Background: a motor shaft drives the first planetary stage of a robot joint through this pinion. Zero is the shaft's front end, plus is forward.
- The shaft has a 6.00 mm bore, open from the front, and outside it is 10.5 across for the first 0.6 mm and 9 behind that. The pinion must stay fixed in it and run true.
- Three planets of 40 teeth, module 0.4, 20°, turn on centres 12 mm from the axis, between 0.2 and 3.2. Their teeth are thinned by 0.008; the mesh needs 0.020 of backlash.
- A washer face ahead at 3.1 must not be pressed.
- A 4 mm rod passes along the axis at a different speed and must not touch.
- Peak torque 0.55 N m, up to 3,240 rpm, greased.
- Needed: 2,000 a year.

With 40-tooth planets on 12 mm centres, module 0.4 leaves the pinion 20 teeth, 8.8 mm over the tips. At peak each planet takes 550 / 4 / 3 = 46 N. Each tooth meets a planet more than twice a turn, at up to 3,240 rpm, so the pinion is 16MnCr5, hobbed and case hardened.

The rod decides the inside: a 4.5 mm bore clears it by 0.25 all round and leaves 1.25 mm under the tooth roots.

Behind the teeth a plain shank, 5 mm long, is ground to 6.025 for a press in the shaft. It is thinner than the 7.0 root circle, so the hob runs out over it without marking it. The step to the teeth sits against the shaft's end and fixes the depth.

The teeth end at 2.95, which leaves 0.15 to the washer. They are thinned by 0.012, to make up the backlash with the planets.

The part in build123d (millimetres):

```python
"""First sun, the pinion. Here z = 0 is the shank's rear end, and the shaft's front end is at z = 5; plus is forward.

SHAFT_END_Z and CARRIER_Z are distances from the joint's rear face, and only their difference counts here.
"""

import math
from build123d import *

LEAD_IN = 0.3
SHAFT_END_Z = 25.2
SHAFT_BORE = 6
SUN_BORE = 4.5
MODULE = 0.4
PRESSURE_ANGLE = 20
SUN_TEETH = 20
FIRST_SUN_THINNING = 0.012
SUN_SHANK_L = 5
SUN_PRESS = 0.025
SUN_WASHER_T = 0.3
SUN_PLAY = 0.15
CARRIER_Z = 28.6
SUN_TIP_D = MODULE * (SUN_TEETH + 2)
FIRST_SUN_L = SUN_SHANK_L + CARRIER_Z - SUN_WASHER_T - SUN_PLAY - SHAFT_END_Z


def polar(r, angle):
    return r * math.cos(math.radians(angle)), r * math.sin(math.radians(angle))


def spaced(count, start=0):
    return [start + 360 * k / count for k in range(count)]


def contour(*corners, origin=0):
    """The half section of a turned piece as (radius, z), from corners (diameter, z) or (diameter, z, chamfer)."""
    at = [Vector(c[0] / 2, c[1] - origin) for c in corners]
    points = []
    for k, corner in enumerate(corners):
        ways = [(at[n % len(at)] - at[k]).normalized() * corner[2] for n in (k - 1, k + 1)] if len(corner) > 2 else [Vector()]
        points += [(round((at[k] + way).X, 4), round((at[k] + way).Y, 4)) for way in ways]
    return points


def half_section(points):
    with BuildSketch(Plane.XZ) as section:
        Polygon(*points, align=None)
    return section.sketch


def flank(teeth, root, tip, thinning, steps=2):
    """Points (radius, degrees from the tooth's middle) up one involute flank."""
    pitch, alpha = MODULE * teeth / 2, math.radians(PRESSURE_ANGLE)
    base = pitch * math.cos(alpha)
    at_base = (math.pi * MODULE / 2 - thinning) / (2 * pitch) + math.tan(alpha) - alpha
    low, high = (math.sqrt((max(r, base) / base) ** 2 - 1) for r in (root, tip))
    rolls = [low + (high - low) * k / steps for k in range(steps + 1)]
    points = [(base * math.hypot(1, t), math.degrees(at_base - t + math.atan(t))) for t in rolls]
    return [(root, math.degrees(at_base))] * (root < base) + points


def toothed(teeth, root, tip, thinning, turn=0):
    """The outline of an involute wheel with a tooth at the angle turn."""
    side = flank(teeth, root, tip, thinning)
    with BuildLine() as tooth:
        for hand in (-1, 1):
            points = [polar(r, hand * a) for r, a in side]
            ThreePointArc(*points[-3:])
            if len(points) > 3:
                Line(*points[:2])
        ThreePointArc(*[polar(tip, hand * side[-1][1]) for hand in (-1, 0, 1)])
        ThreePointArc(*[polar(root, a) for a in (side[0][1], 180 / teeth, 360 / teeth - side[0][1])])
    with BuildSketch() as wheel:
        make_face([edge.rotate(Axis.Z, a) for a in spaced(teeth, turn) for edge in tooth.edges()])
    return wheel.sketch


def spur(teeth, thinning):
    """Teeth that run out past the blank, whose turned rim is their tip."""
    return toothed(teeth, MODULE * (teeth / 2 - 1.25), MODULE * (teeth / 2 + 1.1), thinning)


FIRST_SUN = contour(
    (SHAFT_BORE + SUN_PRESS, 0, LEAD_IN), (SHAFT_BORE + SUN_PRESS, SUN_SHANK_L), (SUN_TIP_D, SUN_SHANK_L),
    (SUN_TIP_D, FIRST_SUN_L, LEAD_IN), (SUN_BORE, FIRST_SUN_L, LEAD_IN), (SUN_BORE, 0))

with BuildPart() as sun:
    revolve(half_section(FIRST_SUN), Axis.Z)
    extrude(spur(SUN_TEETH, FIRST_SUN_THINNING), FIRST_SUN_L, dir=(0, 0, 1), mode=Mode.INTERSECT)

result = sun.part
```
